Behind a drone's gimbal camera a post hangs from the pan arm and holds the roll motor; 400 are needed a year, for outdoor use. Measured in mm from the roll axis and the motor's mounting face, the motor is Ø35, with four M2 threads on a Ø16 circle and a Ø8 centring bush; the pan arm's underside is 50 above the axis and 18 wide, with two M2 screws coming down at ±5.8, 4 behind the face; and two Ø4 stop pins, at ±5.8 and 19.3 above the axis, must stand 16 in front of the face to limit the roll. Three looms of 1.1 come down from the arm and go forward into the motor's hollow shaft, one to feed the motor and two to pass through, and the load is 5 N at full thrust, 52 in front of the face.

Strength hardly matters here: 5 N at 56 mm bends the strip with about 2 MPa, and with about 4.5 MPa where the stop pins' holes cross it. The screws and looms set the shape, which is milled from 6061-T6, mostly from the rear.

The post is 8 mm thick, so the M2 threads in its top end have 3 mm of metal in front and behind. A round head of Ø35 backs the motor, and an 18 mm strip, as wide as the arm, runs up from it with 5.5 mm blends.

A recess of Ø21, 6 mm deep, leaves a 2 mm seat for the motor and hides its screw heads. From it a groove 5 mm wide carries the looms up between the end screws, with 2.3 mm of wall to each. Three M2 threads in the rear face take a cover over both.

The stop pins go through the full 8 mm, two diameters, and are bonded in. They pass the motor's rim by 0.65 mm.

The part in CadQuery (millimetres):

```python
"""Roll post. Drawn lying: y runs up the post, and the motor sits against its top face."""

import math
import cadquery as cq

PITCH, RUN_OUT, POINT = {2: 0.4, 2.5: 0.45, 3: 0.5}, 1.2, 140  # threads; drilled past a blind thread; drill point
FREE = {2: 2.3, 2.5: 2.8, 3: 3.4}  # clearance holes
PIN_D = 4
GM_D = 35
GM_STATOR_R = 8
GM_SEAT = 2
PILOT_D = 8
HEAD_ROOM_D = 21
LINK_W = 18
LINK_WAY = 5
LINK_BOLT_X = 5.8
POST_T = 8
PAN_ARM_Z = 50
ROLL_STOPS = [(s * LINK_BOLT_X, 19.3) for s in (1, -1)]
POST_COVER_BOLTS = [(0, -14), (LINK_BOLT_X, 36), (-LINK_BOLT_X, 36)]


def polar(r, angles):
    return [(r * math.cos(math.radians(a)), r * math.sin(math.radians(a))) for a in angles]


def square(r):
    """Four bolts on a circle, on the diagonals."""
    return polar(r, (45, 135, 225, 315))


def drill_tip(d):
    return d / 2 / math.tan(math.radians(POINT / 2))


def tapped(workplane, points, m, depth):
    """Blind threads, with the tap drill's run-out and point."""
    core, end = m - PITCH[m], depth + RUN_OUT
    profile = [(0, 0), (m / 2, 0), (m / 2, depth), (core / 2, depth), (core / 2, end), (0, end + drill_tip(core))]
    thread = cq.Workplane("XZ").polyline(profile).close().revolve(360, (0, 0, 0), (0, 1, 0))
    return workplane.pushPoints(points).eachpoint(thread.val(), useLocalCoordinates=True)


def keyhole(d, width, length, height):
    """A round end with a straight limb along +y."""
    limb = cq.Workplane("XY").box(width, length, height, centered=(True, False, False))
    return cq.Workplane("XY").circle(d / 2).extrude(height).union(limb)


STATOR_BOLTS = square(GM_STATOR_R)
POST_BOLTS = [(s * LINK_BOLT_X, POST_T / 2) for s in (1, -1)]

# the limb is blended into the round end
neck_y = math.sqrt((GM_D / 2) ** 2 - (LINK_W / 2) ** 2)
post = (
    keyhole(GM_D, LINK_W, PAN_ARM_Z, POST_T)
    .edges("|Z")
    .edges(cq.selectors.BoxSelector((-LINK_W, neck_y - 1, -1), (LINK_W, neck_y + 1, POST_T + 1)))
    .fillet(5.5)
)
post = post.cut(keyhole(HEAD_ROOM_D, LINK_WAY, PAN_ARM_Z, POST_T - GM_SEAT))

post = post.cut(cq.Workplane("XY").circle(PILOT_D / 2).extrude(POST_T))
post = post.cut(cq.Workplane("XY").pushPoints(ROLL_STOPS).circle((PIN_D + 0.03) / 2).extrude(POST_T))
post = post.cut(cq.Workplane("XY").pushPoints(STATOR_BOLTS).circle(FREE[2] / 2).extrude(POST_T))
post = post.cut(tapped(cq.Workplane("XY"), POST_COVER_BOLTS, 2, 4.6))
post = post.cut(tapped(cq.Workplane("XZ", origin=(0, PAN_ARM_Z, 0)), POST_BOLTS, 2, 4.6))

result = post
```
